A two-bar folding link tethers the ring finger's splint to the back of the hand on a rehabilitation glove. Its end pivots are 45 mm apart with the hand open and 82 mm in a fist, and the link must still be clearly folded there. This is the bar on the finger's side. At the elbow, its datum, it takes the other bar: 46 mm between pivots, 2.4 mm thick, turning freely on an M2.5 screw that must find its thread in this piece. A heel on that bar needs a face to meet, 3.3 mm from the pivot, before the link is straight. At the far end this bar turns on an M2.5 screw between cheeks 5 mm apart, and must rock 9 degrees sideways as the finger spreads. Stray pulls reach about 10 N. The workshop builds 50 gloves a year.

With 46 mm between its eyes the bar brings the link to 92 mm, so at 82 mm the elbow is still folded by about 53 degrees. It is printed in PLA lying down, which lays strands along the bar. Its eyes are printed to shape, since a drill cannot flare the far one towards both faces; drills of 2.1 mm at the elbow and 2.8 mm at the far end only clear them to size.

The elbow end is a fork 8 mm wide with a 3 mm slot, 0.3 mm of play on each side of the other bar. Both cheeks have 2.1 mm pilots in which the screw forms its thread. The slot's end wall stands 3.3 mm from the pivot and stops the heel.

At the far end a hub 4.2 mm wide leaves 0.4 mm a side between the cheeks. Its hole is 2.8 mm in the middle and 3.4 mm at the faces, so it rocks on the screw like a rod end, and its corners are chamfered to clear the cheeks. Behind the hub the bar is thinned to 3.4 mm for the same reason. Elsewhere it is 4.4 mm wide and 5.6 mm high.

The model, in OpenSCAD:

```openscad
// Third upper bar.

$fn = 96;

PILOT_D = 2.1;
CLEAR_D = 2.8;
LEAD_IN = 0.3;
BAR_L = 46;
BAR_W = 4.4;
BAR_H = 5.6;
NECK_W = 2.4;
ELBOW_W = 8;
ELBOW_L = 8;
FORK_PLAY = 0.3;
STOP_X = 3.3;
STOP_FROM = 1.5;
EYE_W = 3.4;
EYE_HUB = 4.2;
EYE_BELL = 0.3;
EYE_L = 5;
EYE_LAND = 0.1;
eps = 0.01;

// The corners of an outline from one side of it: (x, half width).
function mirrored(half) = concat(
    [for (p = half) [p[0], -p[1]]],
    [for (i = [len(half) - 1 : -1 : 0]) half[i]]
);

// A bar with round ends, cut to an outline of (x, half width).
module bar_blank(length, plan) {
    intersection() {
        rotate([90, 0, 0])
            linear_extrude(2 * ELBOW_W, center = true)
                hull()
                    for (x = [0, length])
                        translate([x, 0]) circle(d = BAR_H);
        linear_extrude(2 * BAR_H, center = true)
            polygon(mirrored(plan));
    }
}

// The slot in the elbow, with its stop.
module gap() {
    rotate([90, 0, 0])
        linear_extrude(NECK_W + 2 * FORK_PLAY, center = true)
            polygon([
                [-BAR_H, -BAR_H / 2 - eps],
                [ELBOW_L, -BAR_H / 2 - eps],
                [ELBOW_L, -BAR_H / 2],
                [STOP_X, STOP_FROM],
                [STOP_X, BAR_H],
                [-BAR_H, BAR_H]
            ]);
}

// A hole across the bar, with a lead-in at each end.
module eye(width, d, lead = LEAD_IN) {
    rotate([90, 0, 0]) {
        cylinder(d = d, h = width + 2 * eps, center = true);
        for (side = [0, 1])
            mirror([0, 0, side])
                translate([0, 0, width / 2 - lead])
                    cylinder(r1 = d / 2, r2 = d / 2 + lead + eps, h = lead + eps);
    }
}

// A section of (radius, half width), turned about Y.
module turned(half) {
    rotate([90, 0, 0])
        rotate_extrude()
            polygon(mirrored(half));
}

// A chamfered hub.
module rocking_hub() {
    r = BAR_H / 2 - 0.05;
    y = EYE_HUB / 2;
    turned([[0, y], [r - 0.15, y], [r, y - 0.4]]);
}

// A hole that is narrowest in its middle.
module rocking_bore() {
    r = CLEAR_D / 2;
    y = EYE_HUB / 2;
    turned([[0, y + eps], [r + EYE_BELL, y + eps], [r + EYE_BELL, y], [r, EYE_LAND]]);
}

difference() {
    union() {
        bar_blank(BAR_L, [
            [-BAR_H, ELBOW_W / 2],
            [ELBOW_L, ELBOW_W / 2],
            [ELBOW_L + 5, BAR_W / 2],
            [BAR_L - EYE_L - 2.5, BAR_W / 2],
            [BAR_L - EYE_L, EYE_W / 2],
            [BAR_L + BAR_H, EYE_W / 2]
        ]);
        translate([BAR_L, 0, 0]) rocking_hub();
    }
    gap();
    eye(ELBOW_W, PILOT_D);
    translate([BAR_L, 0, 0]) rocking_bore();
}
```
